We need the top half of a small four-rotor toy's body, the face that sells it: glossy red, with no screws showing.

Datum: floor under the rotor square's centre, nose +y, mm. It closes on the lower shell at z 19, where the fuselage is 62 wide and 118 long and four arms at 45° run to pods of radius 17, centred at radius 110. Screws of 1.4 mm come up from below. They enter by 3.8 at radius 51 on each arm (from z 21), at (0, 47) (z 24.5) and (±20, -46) (z 22.5), and by 4.4 at radius 123.2 (z 19).

Inside, wires reach z 28 in the fuselage and 33.6 over the motors. These are 8.5 mm cans, 9.6 inboard of each rotor axis, with tops at z 30.8; they must not lift out in a landing upside down. A 5.1 mm sleeve turns on each rotor axis, and each motor needs air for 0.8 W. Propeller hubs start at z 40.2. Yearly need: 200,000.

Gloss decides most of this part. ABS takes the paint, and moulding gives the polished skin. Any thick spot behind that skin would sink and show, so the screw bosses are only 2.8 mm across and are cored right up to it. The first 4.5 mm of each 1.1 mm pilot is parallel, which covers the deepest screw.

Arms and pods have 0.8 mm walls. The fuselage has 0.9, because the melt enters under the rim at the waist and must still fill the pods. A 5 mm blend eases each arm into the body.

The pods rise to z 35.6, which clears the wires below and leaves 4.6 mm under the propeller hubs. The only opening in each is a 10 mm hole round the turning sleeve. It leaves about 2.4 mm all round as the motor's air inlet, so the top needs no grille. A 0.6 mm rib hangs 0.4 mm above each motor and keeps it in place after a landing on its back.

CAD program (build123d, mm):

```python
"""Upper shell."""

import functools
import math
from build123d import *

ARM = 110  # centre to rotor axis
ARM_ANGLES = (135, 45, -45, -135)  # front left, front right, rear right, rear left
SEAM = 19  # height of the joint between the shells
WALL, HULL_WALL = 0.8, 0.9  # the second is the upper fuselage's, which leads the melt to the arms
DRAFT, SEAT_DRAFT, RIM_DRAFT = 1, 0.6, 3
ARM_ROWS = [(22, 15.4, 10.6, 8), (27, 15, 10.2, 7.8), (36, 14.1, 9.3, 7.3), (50, 12.4, 8, 6.6), (64, 10.6, 7.5, 6.4), (76, 10.2, 8.3, 6.8), (86, 11.2, 11.8, 9.9), (94, 13.6, 15, 13.9), (101, 15.8, 16.4, 15.7), (106, 16.7, 16.6, 16), (ARM, 17, 16.6, 16)]
HULL_HALF, NOSE, TAIL = 31, 59, -59
HULL_PLAN = [(0, -57.5), (14, -57), (23, -53), (27.5, -44), (30, -25), (HULL_HALF, 0), (30.5, 28), (28, 45), (22.5, 54), (13, 58), (0, NOSE)]
HULL_HIGH, HULL_DEEP = 17, 13.5
HULL_FULL, ARM_FULL = 0.7, {1: 0.62, -1: 0.68}  # the arms' by side of the seam; 0.55 is an ellipse, 1 nearly square
ROOT_BLEND = 5
SPINE = 16.5  # half width of the raised back and of the belly at the tail
BACK_ROWS = [(-62, SPINE, 9.5, 6, 1.1), (-54, SPINE, 13, 6, 1.2), (-42, 17, 16.6, 6, 1.3), (-22, 17.5, 19, 5.4, 1.3), (0, 17.5, 19.6, 5.2, 1.1), (20, 16.5, 18.8, 4.8, 0.5), (36, 15, 16.2, 4.2, 0), (52, 12, 8, 3.5, 0)]
CROWN_POLES = [(0.85, 0.25, 3), (0.45, 0.05, -3.5), (0.2, 0, 0), (0, 0, 0)]  # in half widths across, crown heights down and flute depths up
TAIL_LEAN, EDGE_ROUND = 10, 2
BELLY_FRONT, BELLY_RAKE = 20, 15
PILOT = 1.1
UPPER_BOSS_D, THIN_RIB = 2.8, 0.6  # slim behind the glossy skin, so that it does not sink
BOSS_GRIP = 4.5  # the parallel part of their pilots
ARM_SCREW, POD_SCREW = 51, 13.2  # along the arm, beyond the rotor axis
ARM_COLUMN = 21  # the columns rise above the seam, which keeps the upper bosses short
HULL_SCREWS = [(0, 47, 24.5), (-20, -46, 22.5), (20, -46, 22.5)]  # nose and tail: x, y, top of the column
MODULE = 0.3
PINION_TEETH = 9
GEAR_TEETH = 55
CENTRES = MODULE * (PINION_TEETH + GEAR_TEETH) / 2
MOTOR_LONG = 20
MOTOR_Z = 10.8
SHAFT_HOLE = 10  # wide round the sleeve: the motor's air comes in here
KEEPER_OFF, KEEPER_GAP = 2.6, 0.4  # the rib over each motor: off its axis, and above its end


def tan(degrees):
    return math.tan(math.radians(degrees))


def polar(radius, degrees):
    return radius * math.cos(math.radians(degrees)), radius * math.sin(math.radians(degrees))


def bow(half, high, full):
    """Poles of the curve from the rim of a section to its crown."""
    return [(half, 0), (half - full * abs(high) * tan(RIM_DRAFT), full * high), (full * half, high), (0, high)]


def arch(plane, half, high, full):
    """A section that stands on the seam."""
    with BuildSketch(plane) as section:
        with BuildLine():
            Bezier(*bow(half, high, full))
            mirror(about=Plane.YZ)
            Line((-half, 0), (half, 0))
        make_face()
    return section.sketch.face()


def fluted(plane, half, high, side, flute):
    """A section of the back: straight sides of that height, and a crown with a flute on each side of its ridge."""
    top, crown = half - side * tan(RIM_DRAFT), high - side
    poles = [(top, side), (top - crown / 2 * tan(RIM_DRAFT), side + crown / 2), *[(share * top, high - sag * crown + lift * flute) for share, sag, lift in CROWN_POLES]]
    with BuildSketch(plane) as section:
        with BuildLine():
            Bezier(*poles)
            Line((half, 0), poles[0])
            mirror(about=Plane.YZ)
            Line((-half, 0), (half, 0))
        make_face()
    return section.sketch.face()


def inset(rows, wall):
    """The rows of the room that lies one wall inside a body."""
    near = [(rows[max(k - 1, 0)], rows[min(k + 1, len(rows) - 1)]) for k in range(len(rows))]
    return [(row[0], *(row[i] - wall * math.hypot(1, (b[i] - a[i]) / (b[0] - a[0])) for i in range(1, len(row)))) for row, (a, b) in zip(rows, near)]


def arm_body(side, wall):
    """Half an arm along +x with its round pod: side 1 above the seam, -1 below."""
    rows = [(x, half, high if side > 0 else -deep) for x, half, high, deep in inset(ARM_ROWS, wall)]
    with BuildPart() as arm:
        loft([arch(Plane((x, 0, SEAM), (0, 1, 0), (1, 0, 0)), half, high, ARM_FULL[side]) for x, half, high in rows])
        with BuildSketch(Plane((ARM, 0, SEAM), (0, -1, 0), (-1, 0, 0))):
            with BuildLine():
                flank = Bezier(*bow(*rows[-1][1:], ARM_FULL[side]))
                Polyline(flank @ 1, (0, 0), flank @ 0)
            make_face()
        revolve(axis=Axis((ARM, 0, 0), (0, 0, 1)), revolution_arc=180)
    return arm.part


def hull_body(side, wall):
    """Half the fuselage: its plan, drawn in level by level from the seam."""
    flank = Edge.make_bezier(*bow(HULL_HALF - wall, HULL_HIGH - wall if side > 0 else wall - HULL_DEEP, HULL_FULL))
    plan = HULL_PLAN + [(-x, y) for x, y in HULL_PLAN[-2:0:-1]]
    with BuildPart() as hull:
        for level in range(9):
            half, rise, _ = flank.position_at(level / 10)
            across, along = half / HULL_HALF, half / (HULL_HALF - wall) * (NOSE - wall) / NOSE
            with BuildSketch(Plane.XY.offset(SEAM + rise)):
                with BuildLine():
                    Spline(*[(x * across, y * along) for x, y in plan], periodic=True)
                make_face()
        loft()
    return hull.part


def back_body(wall):
    """The raised back, which grows out of the nose and ends square at the tail."""
    with BuildPart() as back:
        loft([fluted(Plane((0, y, SEAM), (1, 0, 0), (0, -1, 0)), half, high, high - crown - wall / 2, row[-1]) for (y, half, high, crown, _), row in zip(inset(BACK_ROWS, wall), BACK_ROWS)])
        split(bisect_by=Plane((0, TAIL + wall, SEAM), (1, 0, 0), (0, 1, -tan(TAIL_LEAN))))
        fillet(back.faces().sort_by(Axis.Y)[0].edges().sort_by(Axis.Z)[1:], EDGE_ROUND - wall)
    return back.part


def belly_body(wall):
    """The battery bay, on whose flat floor the aircraft stands. Its end is raked, so that fingers reach the door's grips."""
    with BuildPart() as belly:
        with BuildSketch(Plane((0, BELLY_FRONT - wall, SEAM), (1, 0, 0), (0, 0, -1))):
            Rectangle(2 * (SPINE - wall), BELLY_FRONT - TAIL + 2, align=(Align.CENTER, Align.MIN))
        extrude(amount=SEAM - wall, taper=DRAFT)
        split(bisect_by=Plane((0, TAIL, SEAM), (1, 0, 0), (0, 1, tan(BELLY_RAKE))).offset(wall))
        sill = belly.edges().group_by(Axis.Z)[0].sort_by(Axis.Y)[0]
        fillet([edge for edge in belly.edges() if edge.center().Z < SEAM - 1 and edge != sill], EDGE_ROUND - wall)
    return belly.part


@functools.cache
def skin(side, wall=0, hull_wall=0):
    """One half of the whole airframe as a solid; with the walls of arms and fuselage, the room inside it."""
    arm = arm_body(side, wall)
    with BuildPart() as body:
        add(hull_body(side, hull_wall))
        with PolarLocations(0, 4, 45):
            add(arm)
        roots = [e for e in body.edges() if math.hypot((e @ 0.5).X, (e @ 0.5).Y) < NOSE and abs((e @ 0.5).X) > SPINE and abs((e @ 0.5).Z - SEAM) > 2 and abs((e @ 0).Z - SEAM) * abs((e @ 1).Z - SEAM) < 0.01]
        fillet(roots, ROOT_BLEND + wall)
        add(back_body(hull_wall) if side > 0 else belly_body(hull_wall))
    return body.part


def peg(d, free, root, draft=DRAFT):
    """A drafted round boss or core pin on the z axis, d across at its free end."""
    wide = d + 2 * abs(root - free) * tan(draft)
    return Solid.make_cone(wide / 2, d / 2, abs(root - free), Plane((0, 0, root), z_dir=(0, 0, free - root)))


def rod(d, z0, z1):
    return Solid.make_cylinder(d / 2, z1 - z0, Plane.XY.offset(z0))


def rib(long, wide, free, root, oval=False, draft=DRAFT):
    """A drafted rib or blade of steel about the z axis, long by wide at its free end."""
    grow = 2 * abs(root - free) * tan(draft)
    with BuildPart() as blade:
        with BuildSketch(Plane((0, 0, root), (1, 0, 0), (0, 0, free - root))):
            (SlotOverall if oval else Rectangle)(long + grow, wide + grow)
        extrude(amount=abs(root - free), taper=draft)
    return blade.part


def on_arms(*spots):
    """Places on all four arms, each given as along and across."""
    return Locations(*[Rot(0, 0, angle) * Pos(*spot) for angle in ARM_ANGLES for spot in spots])


COLUMNS = [*[(*polar(ARM_SCREW, angle), ARM_COLUMN) for angle in ARM_ANGLES], *HULL_SCREWS]


@functools.cache
def upper_room():
    """The inside of the upper shell, round its bosses, which are cored right up to the skin, and its ribs"""
    bosses = [*COLUMNS, *[(*polar(ARM + POD_SCREW, angle), SEAM) for angle in ARM_ANGLES]]
    with BuildPart() as room:
        add(skin(1, WALL, HULL_WALL))
        with BuildPart(mode=Mode.SUBTRACT):
            with on_arms((ARM + POD_SCREW + 3, 0)):
                add(rib(4.4, THIN_RIB, SEAM, 34, draft=SEAT_DRAFT))
            for x, y, foot in bosses:
                with Locations((x, y)):
                    add(peg(UPPER_BOSS_D, foot, 40, SEAT_DRAFT))
                    add(rod(PILOT, foot, foot + BOSS_GRIP), mode=Mode.SUBTRACT)
                    add(peg(PILOT - 2 * (40 - foot - BOSS_GRIP) * tan(SEAT_DRAFT), 40, foot + BOSS_GRIP, SEAT_DRAFT), mode=Mode.SUBTRACT)
            with on_arms((ARM - CENTRES + KEEPER_OFF, 0)):  # keeps the motor in mesh after a landing on its back
                add(rib(THIN_RIB, 3, MOTOR_Z + MOTOR_LONG + KEEPER_GAP, 37, draft=SEAT_DRAFT))
    return room.part


def upper_openings():
    with BuildPart() as openings:
        with on_arms((ARM, 0)):
            add(peg(SHAFT_HOLE, 33, 38))
    return openings.part


with BuildPart() as shell:
    add(skin(1))
    add(upper_room(), mode=Mode.SUBTRACT)
    add(upper_openings(), mode=Mode.SUBTRACT)

result = shell.part
```
